- Guides the safety shutter behind a busbar outlet. Positions count from the outlet's middle, depths from the casing's front face; the casing is 0.6 mm thick, with a window 108 × 29 mm round that middle.
- The shutter, 94 × 23.8 × 2 mm, has its back 7.2 mm deep and a heel down to 20 mm, 21 to 44 mm left. It slides 13 mm right between stops. A 4 mm spring, 30 mm long, lies 17 mm below the middle from 21 mm left, and pushes with up to 4.8 N. It sits on the shutter's tang, 2 × 2 mm, which reaches 14 mm right when shut.
- The tap-off's 4 mm earth pin enters 27 mm left, 9.5 mm down. It moves a ramp on the shutter, 2.2 mm wide and reaching 19.8 mm deep, then enters an earth clip behind.
- Tap-off jaws pass through four areas, 10 × 14 mm, at 13.5 and 40.5 mm to either side, 3 mm up.
- Live bars lie behind, front edges 23 mm deep, in an insulator 110 × 36 mm. They must not come forward.
- The outlet plate's four hooks, 5 mm wide, catch 14.5 mm deep, 49 mm either side, about 12 mm up and down.
- A 1 mm wire must reach nothing live.
- 36,000 a year.

One moulding can guide the shutter, hold the bars back and screen the earth pin's way. Glass-filled PBT insulates and is stiff enough for thin walls.

The front is a tray, 120 × 40.4 mm inside. Low rails carry the shutter, 0.2 mm clear. A rib at the left stops it when shut, and the tray's right wall stops it after 13 mm. A fork holds the spring's far end.

Behind the tray a skirt, 110 × 36 mm, reaches 22.9 mm deep. It rests on the insulator and leaves the bars 0.1 mm.

The earth hole is the difficult spot, since a wire pushed in there could wander to a bar. So the ramp runs in a closed trough, 30.5 × 5 mm, with 1.2 mm walls. Its only way out to the rear is a 4.6 mm hole in line with the pin, which leads to the earth clip.

The jaw openings are 10.4 × 14.4 mm, 0.2 mm larger all round than the jaws need. Four ribs behind the floor catch the hooks, each beside its own hole.

The model, in CadQuery:

```python
"""Shutter base."""

import cadquery as cq

DEPTH = 54
POLES, POLE_PITCH = 4, 27
POLE_X = [(k - (POLES - 1) / 2) * POLE_PITCH for k in range(POLES)]
WALL, RIB = 2, 1.6  # glass-filled mouldings
DRAFT = 1
RIB_DRAFT = 0.6
PLAY, CLEAR = 0.2, 1  # round what is guided, and round what only passes
SMALL_R, ROOT_R = 1, 0.5  # in the corners of pockets, and at the roots of ribs
CELL_R, FLOOR_R = 1.5, 0.8  # the same in deep cells with full walls
TIGHT_R = 0.4  # at roots beside an edge or a slot
CASING_T = 0.6
FACE_Y = DEPTH / 2
WINDOW_H = 29
BAR_W = 8
PE_X = -POLE_PITCH
SLOT_Y = (BAR_W + PLAY) / 2
WELL_H = WINDOW_H - 2 * PLAY
WELL_LEVEL = -5
PORT_W, PORT_H, PORT_Z, PORT_R = 10, 14, 3, 1  # for the tap-off's jaws
PIN_Z, PIN_HOLE = -9.5, 4.4  # for its earth pin
HOOK_X, HOOK_W, HOOK_T, CATCH_LEVEL = 49, 5, 1.8, -14.5  # face plate's hooks
HOOK_Z = WELL_H / 2 - HOOK_T - PLAY
STROKE, SHUTTER_T, SHUTTER_LAP = 12, 2, 1.5
SHUTTER_TRAVEL = STROKE + CLEAR  # to its stop, so that the earth pin never wedges it
SHUTTER_X, SHUTTER_Z = POLE_X[-1] + PORT_W / 2 + SHUTTER_LAP, HOOK_Z - 2 * PLAY
SHUTTER_LEVEL = WELL_LEVEL - PLAY
RAMP_H, RAMP_ROOT, RAMP_LAND = 14, 3.5, 0.6
TROUGH_L, TROUGH_W, TROUGH_T = 2 * SHUTTER_TRAVEL + RAMP_ROOT + CLEAR, 5, 1.2  # shuts the earth hole and the ramp off from the bars
TROUGH_X, TROUGH_LEVEL = PE_X + (PIN_HOLE + RAMP_ROOT) / 2, SHUTTER_LEVEL - RAMP_H - RAMP_LAND - 2 * PLAY
TANG_X = -21
TANG_Z = -17
SPRING_D = 4
SPRING_L = 30
RAIL_H, RAIL_W, RAIL_L = 1, 1.6, 88
RAIL_LEVEL = SHUTTER_LEVEL - SHUTTER_T - PLAY
TRAY_LEVEL = RAIL_LEVEL - RAIL_H
TRAY_H = 40.4  # inside
CELLS_W = 110
CELLS_H = 36
SPLIT_Y = -SLOT_Y  # where the skirt lies on the insulator; counts from the bars' middle, FACE_Y behind the casing's face


def front(level=0):
    """An upright plane, so far toward the front."""
    return cq.Workplane("XZ", origin=(0, -level, 0))


def rounded(level, width, height, radius, points=((0, 0),)):
    """Rounded rectangles on that plane, centred on the points."""
    outline = cq.Sketch().rect(width, height).vertices().fillet(radius)
    return front(level).pushPoints(list(points)).placeSketch(outline)


def four(x, z):
    """A point in each quadrant."""
    return [(-x, -z), (-x, z), (x, -z), (x, z)]


def ports(level, over=0):
    """The four openings for the tap-off's jaws."""
    return rounded(level, PORT_W + 2 * over, PORT_H + 2 * over, PORT_R, [(x, PORT_Z) for x in POLE_X])


# Tray for the shutter; its skirt holds the bars in the outlet insulator
# The ramp runs in a closed trough, whose only way out leads into the earth clip's shaft
back, tray_w, way_z = TRAY_LEVEL - WALL, 2 * (SHUTTER_X + SHUTTER_TRAVEL), SHUTTER_Z + PLAY
seat_x, catch_z = TANG_X + SPRING_L, HOOK_Z - PLAY

base = rounded(back, tray_w + 2 * WALL, TRAY_H + 2 * WALL, WALL + CELL_R).extrude(-CASING_T - back, taper=DRAFT)
base = base.cut(rounded(TRAY_LEVEL, tray_w, TRAY_H, CELL_R).extrude(-TRAY_LEVEL, taper=-DRAFT))
base = base.union(rounded(back, CELLS_W, CELLS_H, CELL_R).extrude(-(FACE_Y + back + SPLIT_Y), taper=RIB_DRAFT))
base = base.cut(rounded(back, CELLS_W - 2 * WALL, CELLS_H - 2 * WALL, SMALL_R).extrude(-FACE_Y, taper=-RIB_DRAFT))

# trough
base = base.union(
    rounded(back, TROUGH_L + 2 * TROUGH_T, TROUGH_W + 2 * TROUGH_T, SMALL_R + TROUGH_T, [(TROUGH_X, PIN_Z)])
    .extrude(TROUGH_LEVEL - TROUGH_T - back, taper=RIB_DRAFT)
)

# two guides and the shut stop
guide_z = way_z + (RIB - RAIL_W) / 2
base = base.union(
    rounded(TRAY_LEVEL, RAIL_L, RIB + RAIL_W, ROOT_R + PLAY, [(0, -guide_z), (0, guide_z)]).extrude(RAIL_H + SHUTTER_T)
)
base = base.union(
    rounded(TRAY_LEVEL, RIB, PORT_H, ROOT_R + PLAY, [(-SHUTTER_X - RIB / 2, 0)]).extrude(RAIL_H + SHUTTER_T)
)

# roots of all walls and ribs, on both sides of the tray's floor
inside_x, inside_z = (tray_w + WALL) / 2, (TRAY_H + WALL) / 2
base = base.edges(
    cq.selectors.BoxSelector(
        (-inside_x, -TRAY_LEVEL - PLAY, -inside_z), (inside_x, -back + PLAY, inside_z), boundingbox=True
    )
).fillet(FLOOR_R)

# the shutter's way
base = base.cut(
    cq.Workplane("YZ")
    .center(-RAIL_LEVEL - SHUTTER_T, 0)
    .rect(2 * SHUTTER_T, 2 * way_z)
    .extrude(SHUTTER_X - CLEAR / 2, both=True)
    .edges("|X")
    .fillet(PLAY)
)

# way for its heel
base = base.cut(
    front(RAIL_LEVEL)
    .center(TANG_X + SHUTTER_TRAVEL + WALL - RAIL_L / 4, -way_z)
    .rect(RAIL_L / 2, 2 * (RIB + CLEAR))
    .extrude(SHUTTER_T)
)

# the spring's seat: a fork that the casing closes, so that the tang can't lift out
seat_h = (TRAY_H + WALL - WINDOW_H) / 2
base = base.union(
    rounded(TRAY_LEVEL, WALL, seat_h, TIGHT_R, [(seat_x + WALL / 2, -(WINDOW_H + seat_h) / 2)])
    .extrude(-TRAY_LEVEL - CASING_T - PLAY, taper=RIB_DRAFT)
)
base = base.cut(
    front(RAIL_LEVEL)
    .center(seat_x, TANG_Z)
    .rect(2 * SPRING_D, SHUTTER_T + 2 * PLAY)
    .extrude(-RAIL_LEVEL, taper=-RIB_DRAFT)
)

# catches for the face plate's hooks, each beside its hole
base = base.union(
    rounded(back, HOOK_W + ROOT_R, RIB, ROOT_R, four(HOOK_X, catch_z - RIB / 2))
    .extrude(CATCH_LEVEL - back, taper=RIB_DRAFT)
)
base = (
    base.edges()
    .filter(
        lambda e: abs(e.Center().y + back) < 0.01
        and abs(abs(e.Center().x) - HOOK_X) < HOOK_W / 2 + ROOT_R
        and abs(e.Center().z) < catch_z + ROOT_R
    )
    .fillet(TIGHT_R)
)
base = base.cut(
    rounded(back - TIGHT_R, HOOK_W + CLEAR, HOOK_T + CLEAR, ROOT_R, four(HOOK_X, catch_z + (HOOK_T + CLEAR) / 2))
    .extrude(TIGHT_R + WALL + RAIL_H)
)

# way for the ramp
base = base.cut(
    rounded(RAIL_LEVEL, TROUGH_L, TROUGH_W, SMALL_R, [(TROUGH_X, PIN_Z)])
    .extrude(TROUGH_LEVEL - RAIL_LEVEL, taper=RIB_DRAFT)
)

# and for the earth pin
base = base.cut(front(TROUGH_LEVEL).center(PE_X, PIN_Z).circle((PIN_HOLE + PLAY) / 2).extrude(-TROUGH_T))
base = base.cut(ports(back, PLAY).extrude(WALL + RAIL_H))

result = base
```
